If a robot's waist overruns at full speed, a lug on its turret strikes this pin, which must take up 700 J within about 26 mm of free room at either side and then be replaced on site; 300 are needed a year, besides spares. Measured from the mouth of its socket in the iron base, the bore is 30 mm wide and 54 mm deep, an M8 set screw presses in from the side 32 mm down, the lug strikes between 54 and 64 mm up, and a polyurethane sleeve of 24 mm bore, 34 mm outside and 22 mm length must cover the top. The turret's disc, 31 mm thick, passes 66 mm up; the pin can leave only through a notch in the disc's edge, 38 mm across and open outward. The battery box stands close behind the pin.

A hard pin would throw the blow into the castings. This one is meant to bend, so it is plain S355, turned from bar and left soft.

At 30 mm across, its full plastic moment is 30³ / 6 x 345 = 1.55 kN m. The lug strikes about 59 mm above the socket, so the pin gives way at about 26 kN, and the force rises as the steel hardens. Taking up 700 J then needs less than the 26 mm that are free.

The pin is 118 mm long: 54 in the socket and 64 above it. The top 22 mm are turned down to 24 mm for the sleeve. That neck would need about 47 kN to bend, so the bend comes at the socket's mouth, where the lever is longest.

It is 0.04 mm smaller than the bore and slides in. The set screw alone holds it, but a pin that has taken the whole blow can't be drawn straight up. It leans sideways by about 20 degrees, and through the 31 mm disc it then needs 30 / cos 20° + 31 x tan 20° = 43 mm, where the notch has 38. So the battery box comes off first and the sleeve is cut away; then the pin is lifted about 28 mm, turned until it leans outward, and drawn out through the notch's open side.

The model, in CadQuery:

```python
"""Stop pin."""

import cadquery as cq

SLIP = 0.04
STOP_PIN = (30, 118)
STOP_SLEEVE = (24, 34, 22)


def stop_pin_section(chamfer=1):
    """Drawn from its tip, which carries the sleeve."""
    (across, length), (neck, _, sleeve) = STOP_PIN, STOP_SLEEVE
    outer, inner = (across - SLIP) / 2, neck / 2
    return (
        cq.Workplane("XZ")
        .lineTo(inner - chamfer, 0)
        .lineTo(inner, -chamfer)
        .lineTo(inner, -sleeve)
        .lineTo(outer - chamfer, -sleeve)
        .lineTo(outer, -sleeve - chamfer)
        .lineTo(outer, -length + chamfer)
        .lineTo(outer - chamfer, -length)
        .lineTo(0, -length)
        .close()
    )


result = stop_pin_section().revolve(360, (0, 0, 0), (0, 1, 0))
```
